The toolbar of a weeding robot swings on a fixed 16 mm pin between two posts whose inner faces are 290 mm apart, and this part is the moving half of that hinge. It runs crosswise through two 40 mm wide beams, centred 65 mm either side of its middle, and holds a flanged bronze bush at each end, 16 x 22 mm, with a 3 mm flange and 22 mm of body. The worst pull is 1,000 N on a hoe 690 mm off the centreline; dirt and rain reach it, and we need 12 a year.

The off-centre hoe twists the hinge with 690 N m. Across bushes 261 mm apart that is 2,640 N, plus half the pull: 3,140 N on the worse one. Over 16 x 22 mm the bronze sees 9 MPa.

That force acts about 65 mm outside the beam's middle, so it bends the boss with 204 N m. Thick-walled S235 tube, 32 mm outside and 20 mm inside, has 2,730 mm³: 75 MPa. The 20 mm bore also stays clear of the pin, which touches only the bushes.

The length is 283 mm. With two 3 mm flanges it fills 289 of the 290 mm, leaving 1 mm to swing freely. The bush seats are 22 mm in diameter and 25 mm deep, a little deeper than the bushes, so the flanges always seat. I turn the ends first, but drill and ream both seats in line after the beams are welded on, since welding would pull them out of line.

CAD program (build123d, mm):

```python
"""Pivot boss."""

from build123d import *

BREAK = 0.5
PIVOT_GAP = 290
BOSS_D, BOSS_BORE, BOSS_L = 32, 20, PIVOT_GAP - 7
BUSH_OD = 22
BUSH_L = 25
CUT = Mode.SUBTRACT


def rod(d, z0, z1, at=((0, 0),), on=Plane.XY, mode=Mode.ADD):
    with Locations(*[on.location * Pos(x, y, (z0 + z1) / 2) for x, y in at]):
        Cylinder(d / 2, abs(z1 - z0), mode=mode)


def bore(d, z0, z1, at=((0, 0),), on=Plane.XY):
    rod(d, z0, z1, at, on, CUT)


with BuildPart() as p:
    rod(BOSS_D, 0, BOSS_L)
    bore(BUSH_OD, 0, BOSS_L)
    chamfer(p.edges().filter_by(GeomType.CIRCLE), BREAK)
    rod(BUSH_OD, BUSH_L, BOSS_L - BUSH_L)
    bore(BOSS_BORE, 0, BOSS_L)

result = p.part
```
